This is the running surface of a drive wheel on an indoor towing vehicle.

- It sits on an aluminium rim, 176 mm in diameter and 60 mm wide, with a smooth outside.
- The axle is 100 mm above the floor.
- The wheel carries about 870 N and pushes with 410 N on dry concrete; the gearbox can give 160 N m for a moment.
- It rolls at up to 1.3 m/s and often turns on the spot.
- It must not creep or come loose on the rim.
- Needed: 300 a year.

Pushing with 410 N under 870 N needs a grip of 0.47, so the surface has to be soft and grippy. I take natural rubber.

Axle height and rim leave a tread 12 mm thick, and it covers the rim's full 60 mm. A loose ring could creep under torque, so the rubber is cured directly onto the primed rim. At the peak, 160 N m at a radius of 88 mm is 1,820 N. The floor pushes only at the contact patch, so the bond just above it takes most of this. If I count only a patch about 20 mm long and 50 mm wide, 1,000 mm², that is 1.8 MPa. Natural rubber cured onto well-primed metal holds about 5 MPa, and the wheel slips before the full peak reaches the floor: that would need 1,600 N under a load of 870 N.

The two-part mould closes on the rim's faces, which makes the tread flush with them. Both outer edges have a radius of 5 mm: a sharp edge would scrub and tear when the wheel turns on the spot. A flat of 50 mm remains to carry the load.

The model, in build123d:

```python
"""Wheel tread."""

from build123d import *

WHEEL_D = 200
WHEEL_W = 60
TREAD_T = 12
TREAD_R = 5
RIM_D = WHEEL_D - 2 * TREAD_T
STANDING = (Align.CENTER, Align.CENTER, Align.MIN)


def disc(d, z0, z1, at=((0, 0),), mode=Mode.ADD):
    with Locations(*[(x, y, z0) for x, y in at]):
        Cylinder(d / 2, z1 - z0, align=STANDING, mode=mode)


with BuildPart() as tread:
    disc(WHEEL_D, 0, WHEEL_W)
    fillet(tread.edges().filter_by(GeomType.CIRCLE), TREAD_R)
    Hole(RIM_D / 2)

result = tread.part
```
